A lever-operated 300 mm chuck for a welding table needs its scroll: the disc that moves three jaws together when turned. Heights are from the table face.

It turns on a 140 mm hub, inside a 286 mm skirt. A snap ring supports it at 7.5 mm, and the chuck body's ceiling is at 19.5. The jaws stand 120 degrees apart and are 20 mm wide. Their teeth are 6.2 mm thick with a 12.7 mm pitch, and the tips reach down to 15.8. Each jaw's teeth are offset by a third of the pitch.

Two flat steel levers, 25 x 6 mm, are welded to the underside from 100 mm radius outward. The operator pulls them by hand until each jaw presses with 2 kN. Grinding dust gets in, so the working faces must resist wear. 400 a year.

Dust and sliding under load call for a hard spiral, so the material is C45. A laser-cut blank is milled on face, bore and spiral in one set-up, which keeps the spiral true to the bore. C45 is preheated before the levers are welded on; the spiral is hardened after that.

The ring is 284 mm outside, 1 mm clear of the skirt all round, and bored 140.15 to run on the hub. Its total height of 11.5 mm leaves 0.5 mm under the ceiling.

The ridge is 6 mm wide, leaving 6.7 mm grooves for the 6.2 mm teeth. It stands 4 mm high, so tooth tips clear the floor by 0.8. If one tooth took the full 2 kN, the ridge root would see 2,000 x 2.4 / 120 = 40 MPa over the jaw's width.

Five turns fill the ring from near the bore to its rim. The spiral is built from 60 degree arcs, so it can be milled with plain circular moves.

The part in CadQuery (millimetres):

```python
"""Scroll. Z = 0 is its underside, 7.5 mm above the table face; the spiral points away from the table."""

from math import cos, radians, sin
import cadquery as cq

CHUCK_HUB = 140
SCROLL_D = 284
SCROLL_T = 11.5
SCROLL_PLAY = 0.15
SCROLL_PITCH, SPIRAL_W, SPIRAL_H, SPIRAL_R, SPIRAL_ARCS = 12.7, 6, 4, 76, 30  # arcs of 60 degrees


def polar(r, angle):
    return cq.Vector(r * cos(radians(angle)), r * sin(radians(angle)), 0)


def spiral(offset):
    """Start, middle and end of each arc of the spiral, so far outside its middle line: the involute of a hexagon."""
    step = SCROLL_PITCH / 6
    return [[polar(step, 60 * k + 120) + polar(SPIRAL_R + offset + k * step, 60 * k + a) for a in (0, 30, 60)] for k in range(SPIRAL_ARCS)]


def spiral_outline(workplane, width):
    outer, inner = spiral(width / 2), spiral(-width / 2)
    tips = [(a + b) * 0.5 + polar(width / 2, angle) for a, b, angle in ((outer[0][0], inner[0][0], -90), (outer[-1][2], inner[-1][2], 60 * SPIRAL_ARCS + 90))]
    arcs = [*outer, (outer[-1][2], tips[1], inner[-1][2]), *[a[::-1] for a in inner[::-1]], (inner[0][0], tips[0], outer[0][0])]
    outline = workplane.moveTo(outer[0][0].x, outer[0][0].y)
    for _, middle, end in arcs:
        outline = outline.threePointArc(middle, end)
    return outline.close()


scroll = (
    cq.Workplane("XY")
    .circle(SCROLL_D / 2)
    .circle((CHUCK_HUB + SCROLL_PLAY) / 2)
    .extrude(SCROLL_T - SPIRAL_H)
)
thread = spiral_outline(cq.Workplane("XY", origin=(0, 0, SCROLL_T - SPIRAL_H)), SPIRAL_W).extrude(SPIRAL_H)

result = scroll.union(thread)
```
